Between a gripper's ring and the pivot that tilts it through 90° sits a bracket, and this is its base plate. Its underside is 48 mm below the pivot and lies on the ring, which has four M10 threads on a 120 × 40 mm rectangle centred under the pivot; on its top stand two 8 mm cheeks, 64 mm apart inside and reaching from 45 mm behind the pivot to 70 mm in front. Two adjustable M8 stop screws end the tilt against the mast, one 42 mm in front of the pivot with 4 kN, the other 84 mm behind it with 2.8 kN. The gripper and its load hang to one side with 0.22 kN·m. Ten a year, indoors.

Cheeks are welded to it and screws pass through it, so the base is a flat plate: 10 mm mild steel S235, laser-cut, with the two stop holes tapped M8.

The main part is 150 × 86 mm. The cheeks are 80 mm across outside, so 3 mm is left along each. Four 11 mm holes lie inboard of them, where the 16 mm screw heads keep 4 mm from the cheeks.

The rear stop lies 9 mm beyond the plate's edge. Rather than lengthen the whole plate, I add a tongue 24 mm wide with a round end. Even without support from the ring below, the stop bends its root with only 2.8 kN × 9 mm = 25 N·m, or 63 MPa. Ten millimetres also gives the M8 screws more than a diameter of thread.

The model, in CadQuery:

```python
"""Tilt base. Its underside lies on z = 0, with the pivot 48 mm above the origin; +x points to the front."""

import cadquery as cq

CLEAR = {5: 5.5, 6: 6.6, 8: 9, 10: 11, 12: 13.5, 16: 17.5, 20: 24}  # clearance holes
TILT_BASE = (150, 86)
TILT_BASE_T = 10
TILT_BASE_GRID = (120, 40)
TILT_STOP_XS = (42, -84)
TONGUE_W = 24

tongue = (
    cq.Workplane("XY")
    .center(TILT_STOP_XS[1] / 2, 0)
    .slot2D(-TILT_STOP_XS[1] + TONGUE_W, TONGUE_W)
    .extrude(TILT_BASE_T)
)

plate = (
    cq.Workplane("XY")
    .box(*TILT_BASE, TILT_BASE_T, centered=(True, True, False))
    .edges("|Z")
    .fillet(10)
    .union(tongue)
    .faces(">Z")
    .workplane(origin=(0, 0, 0))
    .pushPoints([(x, 0) for x in TILT_STOP_XS])
    .hole(8)
    .faces(">Z")
    .workplane(origin=(0, 0, 0))
    .rarray(*TILT_BASE_GRID, 2, 2)
    .hole(CLEAR[10])
)

result = plate
```
